Moving parts of a robot head need a hood that a dealer can lift off upward after undoing eight M3 screws. It goes over an upright back plate, 94.4 mm wide and 8 mm thick, with M3 threads in the middle of both edges at 12, 83, 154 and 225 mm above the hood's lower rim. Measured from the plate's rear face, the mechanism reaches 101 mm forward; behind the plate, from 217 mm up, a motor reaches 54 mm back, and its brake, 42 mm in diameter, 86 mm, out through a notch in the rear panel. A separate lid closes the top at 294 mm, and a separate angled panel closes the rear and right side of the motor's space; both are welded on. A floor, 93.8 mm wide, closes the bottom 6 mm above the rim; it is screwed to the plate, reaches 101.9 mm forward and stays when the hood comes off. Expect hands, dust and glue drips, and 300 hoods a year.

At 300 a year a moulding tool would not pay, so the hood is 1.5 mm DC01 sheet, laser-cut, bent and painted. Left square by the laser, its edges could cut the hands that lift it, so the whole outline is broken by 0.3 mm on both faces while the sheet is still flat. Where the lid and the angled panel are welded on, the weld fills the break. The screw holes, too small for a finger, are only deburred. It is a U, 98 mm wide outside. The 95 mm inside leaves 0.3 mm on each side of the back plate for paint. The front lies 104 mm ahead of the plate's rear face, just clear of the mechanism, and its two corners have an 8 mm outside radius.

The left side runs on 58 mm behind the plate above the 217 mm line and covers the motor, all but its brake. The right side stops at the plate. Two legs 162 mm deep, facing each other 95 mm apart, would trap the press brake's punch, so the right cheek belongs to the welded panel. Four 3.4 mm holes in each side match the plate's threads.

CAD program (CadQuery, mm):

```python
"""Head cover."""

import cadquery as cq

CLEAR = {3: 3.4, 4: 4.5, 5: 5.5, 6: 6.6}
SHEET = 1.5  # thickness of the steel
BREAK = 0.3  # edge break where a hand meets a cut edge
HEAD_W = 98
HEAD_BACK = -18
HEAD_FRONT = -122
HEAD_Z = 418
HEAD_TOP = 712
HEAD_R = 8
STEP_Y = 40
STEP_Z = 635
COVER_SCREW_Z = [430 + 71 * k for k in range(4)]
BACK_T = 8


def block(x0, x1, y0, y1, z0, z1):
    return cq.Workplane("XY", origin=(x0, y0, z0)).box(x1 - x0, y1 - y0, z1 - z0, centered=False)


half, front, step, high = HEAD_W / 2, HEAD_FRONT - HEAD_BACK, STEP_Y - HEAD_BACK, HEAD_TOP - HEAD_Z

outside = block(-half, half, front, step, 0, high).edges("|Z and <Y").fillet(HEAD_R)
inside = (
    block(-half + SHEET, half - SHEET, front + SHEET, step, 0, high)
    .edges("|Z and <Y")
    .fillet(HEAD_R - SHEET)
)
cover = (
    outside.cut(inside)
    .cut(block(-half, half, 0, step, 0, STEP_Z - HEAD_Z))
    .cut(block(0, half, 0, step, 0, high))  # the step's right cheek is welded on, so that the press brake's punch clears it
)

# The sheet's outline on both faces, without the short edges across the sheet and the lines of the bends
cover = (
    cover.edges()
    .filter(lambda e: e.Length() > 2 * SHEET and (e.Center().y > -1 or e.BoundingBox().zlen < 1))
    .chamfer(BREAK)  # done on the flat blank
)

screws = (
    cq.Workplane("YZ", origin=(-half, 0, 0))
    .pushPoints([(-BACK_T / 2, z - HEAD_Z) for z in COVER_SCREW_Z])
    .circle(CLEAR[3] / 2)
    .extrude(HEAD_W)
)

result = cover.cut(screws)
```
